An M8 bolt joins three parts of a folding table at one pin: a leg, a link and a stay. The bolt's lock nut must be fully tight, yet leg and link must still turn.

Starting from the nut's side, the bolt passes through the leg (a thin-walled tube 40 mm wide), a 4 mm nylon spacer and the link (a tube 15 mm wide). The stay comes last and is clamped under the bolt's head. Leg and link have 12.2 mm holes.

Design the piece that fits between bolt and tubes. With the link slack, the stay can bend the pin with 28 N·m at the leg's outer face. There is no grease, and the table stands indoors. 40,000 pieces are needed a year, half of them for pins without a stay.

The piece has two jobs: a strut for the bolt's clamping force and a journal for the tubes. A plain steel sleeve does both.

Leg, spacer and link add up to 59 mm. I make the sleeve 60 mm long, so the nut clamps steel on steel and 1 mm of side play remains. Its 12 mm outside runs in the 12.2 mm holes, and the 9 mm bore slips over an M8 bolt.

The 1.5 mm wall is strong enough in bending: even if the sleeve took all 28 N·m without help from the bolt, it would see about 240 MPa. Tightening adds compression to that, so I chose S355 rather than S235. Even S355 is too weak with the nut fully tight. The usual 25 N·m for an 8.8 bolt clamps with about 16 kN, which is 320 MPa on the sleeve's 49 mm² and, with the bending, 560 MPa: far past the yield point of 355 MPa. A much lower torque would spare the sleeve, but then the nut is not fully tight. So the sleeve in S355 misses this need, and its steel must change: 25CrMo4, quenched and tempered, yields at no less than 700 MPa in this size and bears the 560 MPa with its shape unchanged.

It is sawn from precision tube, deburred and zinc plated. The outside needs no turning, and the plating keeps the dry journal from rusting.

The part in OpenSCAD (millimetres):

```openscad
// Short sleeve.

$fn = 96;

TUBE = 40;
WALL = 1.5;
LINK = [15, 20, 1.2];
PLAY = 0.25;
SHORT_SPACER = 4;
SLEEVE_D = 12;
END_PLAY = 4 * PLAY;
SLEEVE_L = TUBE + SHORT_SPACER + LINK[0] + END_PLAY;

module short_sleeve() {
    linear_extrude(height = SLEEVE_L)
        difference() {
            circle(d = SLEEVE_D);
            circle(r = SLEEVE_D / 2 - WALL);
        }
}

short_sleeve();
```
